In a robot's elbow, a motor drives a hollow shaft through a pair of spur gears. Design the gear on the shaft; the shop hobs and hardens teeth but can't grind them.

Datum: the rear face of the shaft's ball bearing, x = 0, negative to the rear.

- Pinion: 32 teeth, module 2, 20°, from x = −25 to −9, centre distance 76 mm, its teeth thinned by 0.1 mm.
- Shaft: 34 mm, with an 8 × 5 × 18 mm key just behind the bearing, and a circlip whose face is at x = −24.
- Bearing: the inner ring is 38.8 mm across its rim. The outer ring starts at 43.2 mm and turns at another speed.
- Another gear's face is at x = −6, with a 74 mm recess in it. A third gear ends at x = −29.7.
- Motor: 12.6 N m peak, up to 4,500 rpm, grease-lubricated.
- Play at the teeth: about 0.2 mm.
- 300 a year.

A centre distance of 76 mm at module 2 means 76 teeth in all, so this gear has 44. The tooth load is 12.6 / 0.032 = 394 N, which is light for a face 14 mm wide. That face lies inside the pinion's 16 mm and stays 4 mm off the neighbouring gear.

The gear is 24 mm long and so fills the space between circlip and bearing. Its 50 mm hub reaches into the neighbour's recess. The last millimetre is a nose of 41 mm, which bears on the inner ring and misses the outer one.

It is turned from 16MnCr5, broached for the key, hobbed and case-hardened. Hardening distorts the teeth a little and they can't be ground afterwards. Each is therefore cut 0.1 mm thin, which gives the 0.2 mm of play with the pinion. Only the bore is ground, so that the teeth run true on the shaft.

The part in CadQuery (millimetres):

```python
"""J5 wheel. z = 0 is its face at the circlip, the brief's x = -24; z runs forward, to the bearing at z = 24."""

import math
import cadquery as cq

KEY_WIDTH, KEY_HEIGHT, KEY_DEPTH = 8, 5, 3.1  # DIN 6885 (the low form on hollow shafts): width, height, depth in the shaft
NOSE = 1
module, teeth, bore, face, length, hub, nose = 2, 44, 34, 14, 24, 50, 41  # the nose bears on an inner ring or a shoulder alone
BACKLASH = 0.05
EDGE = 0.5


def polar(r, angle):
    return r * math.cos(math.radians(angle)), r * math.sin(math.radians(angle))


def half_tooth(module, teeth, r, thin, angle=20):
    """Half the angle that an involute tooth takes at that radius, in radians."""
    pitch, alpha = module * teeth / 2, math.radians(angle)
    roll = math.acos(min(1, pitch * math.cos(alpha) / r))
    return (math.pi * module / 2 - thin) / (2 * pitch) + math.tan(alpha) - alpha - math.tan(roll) + roll


def tooth_outline(sketch, module, teeth, root, tip, thin):
    """Involute teeth between two radii, one of them on +x."""
    def at(r, side, k):
        return polar(r, 360 * k / teeth + side * math.degrees(half_tooth(module, teeth, r, thin)))

    flank = [root + (tip - root) * t for t in (0, 0.1, 0.3, 0.6, 1)]
    sketch = sketch.moveTo(*at(root, -1, 0))
    for k in range(teeth):
        sketch = (
            sketch.spline([at(r, -1, k) for r in flank[1:]], includeCurrent=True)
            .lineTo(*at(tip, 1, k))
            .spline([at(r, 1, k) for r in flank[-2::-1]], includeCurrent=True)
            .threePointArc(polar(root, 360 * (k + 0.5) / teeth), at(root, -1, k + 1))
        )
    return sketch.close()


tip = module * (teeth / 2 + 1)
gear_blank = [
    (tip - EDGE, 0),
    (tip, EDGE),
    (tip, face),
    (hub / 2, face),
    (hub / 2, length - NOSE),
    (nose / 2, length - NOSE),
    (nose / 2, length - EDGE),
    (nose / 2 - EDGE, length),
    (bore / 2 + EDGE, length),
    (bore / 2, length - EDGE),
    (bore / 2, EDGE),
    (bore / 2 + EDGE, 0),
]
gear = cq.Workplane("XZ").polyline(gear_blank).close().revolve(360, (0, 0), (0, 1))

# The gaps that a hob leaves in a blank of the radius tip.
gaps = tooth_outline(
    cq.Workplane("XY").circle(tip + 5),
    module, teeth, module * (teeth / 2 - 1.25), tip + 0.2, BACKLASH * module,
).extrude(face)

keyway_top = bore / 2 + KEY_HEIGHT - KEY_DEPTH + 0.3
keyway = cq.Workplane("XY").box(keyway_top, KEY_WIDTH, length, centered=(False, True, False))

result = gear.cut(gaps).cut(keyway)
```
